A rotating drum sits on two small bearings, and a wave washer high above them must press on the upper bearing's inner ring. Your piece carries that force of 25 N down through the drum without touching it.

Datum is the top of the inner ring, which is 8 mm inside and 10.6 mm outside and doesn't turn. The outer ring and the drum do. The drum has a 13.5 mm bore round your piece, and its top face is 19 mm above the datum. The washer, 8 mm inside and 14 mm outside, needs a flat seat at 22 mm. A fixed axle of 7.99 mm runs through everything, and your piece must slide on it. Above the drum, turning objectives leave a clear radius of 9 mm. Very damp air at 37 °C. 300 a year.

The washer is wider than the drum's bore, so the piece is a thin neck with a flange on top, turned from stainless 303 for the damp.

The neck is 10.4 mm outside. That is just less than the inner ring, so it can't rub on the turning outer ring, and it leaves 1.55 mm to the drum's bore all round. The bore of 8.1 mm slides freely on the axle. On the ring-shaped end of 33 mm², 25 N makes less than 1 MPa.

The flange is 14 mm across, to support the whole washer, and 1.5 mm thick. With the sleeve 22 mm long, its underside lies 20.5 mm up, 1.5 mm above the drum. Length sets the preload, so the sleeve is faced to size after parting off.

CAD program (CadQuery, mm):

```python
"""Preload sleeve."""

import cadquery as cq

SLEEVE_H = 22

# leads the wave washer's 25 N to the upper inner ring
sleeve = (
    cq.Workplane("XY")
    .circle(5.2)
    .extrude(SLEEVE_H)
    .faces(">Z")
    .workplane()
    .circle(7)
    .extrude(-1.5)
    .faces(">Z")
    .workplane()
    .hole(2 * 4.05)
)

result = sleeve
```
